A soft-cased lithium pack, 52 × 30 × 17 mm and 60 g, lies on the flat aluminium top of a small robot and must neither slide nor chafe. From the nose and the centre line, the pack covers 28 to 58 mm back, and from 37 mm on the right to 15 mm on the left. A 10 mm wide strap, centred 8.5 mm left, pulls it down and passes through slots 3 mm wide directly ahead of and behind it. Two round posts of 6.35 mm stand 18 mm back at ±35 mm. The pack slides in and out sideways at every charge, under a deck 25.4 mm above the aluminium. A screw head hangs 2 mm below the deck, over the right end of the pack. Make 50 a year.

The pack needs grip when the strap is tight and a cushion against metal edges. A self-adhesive, non-slip foam sheet does both, and 2 mm of it leaves 6.4 mm above the pack for the strap, and 4.4 mm under the screw head for sliding. Laser cutting suits the outline and needs no die.

The foam lies under the whole pack and ends at its rear edge, which leaves the rear strap slot open. In front it reaches past the pack to 21.5 mm, just clear of the posts, so the front slot, 11 × 3 mm, is cut through it. The front band runs on to the left of the pack, making the pad 76 mm wide. Corners are rounded to 0.8 mm so that they do not start to peel.

The model, in CadQuery:

```python
"""Battery pad."""

import cadquery as cq

LEAD_IN = 0.3
SMALL_R = 0.8
PAD_SIZE, PAD_Y, PAD_T = (76, 25), 34, 2  # under the pack it reaches back to the strap
BATTERY_SIZE, BATTERY_AT = (52, 30, 17), (-11, 43)  # two 803048 cells
BATTERY_FRONT = BATTERY_AT[1] - BATTERY_SIZE[1] / 2
BATTERY_REAR = BATTERY_AT[1] + BATTERY_SIZE[1] / 2
STRAP_X = 8.5
STRAP_SLOT = (11, 3)
STRAP_SLOTS = [(STRAP_X, BATTERY_FRONT - STRAP_SLOT[1] / 2), (STRAP_X, BATTERY_REAR + STRAP_SLOT[1] / 2)]


under_pack = (
    cq.Workplane("XY", origin=(-PAD_SIZE[0] / 2, PAD_Y, 0))
    .rect(PAD_SIZE[0] / 2 + BATTERY_AT[0] + BATTERY_SIZE[0] / 2, BATTERY_REAR - PAD_Y, centered=False)
    .extrude(PAD_T)
)

strap_slot = (
    cq.Workplane("XY")
    .center(*STRAP_SLOTS[0])
    .rect(*STRAP_SLOT)
    .extrude(PAD_T)
    .edges("|Z")
    .fillet(LEAD_IN)
)

result = (
    cq.Workplane("XY")
    .center(0, PAD_Y)
    .rect(*PAD_SIZE)
    .extrude(PAD_T)
    .union(under_pack)
    .edges("|Z")
    .fillet(SMALL_R)
    .cut(strap_slot)
)
```
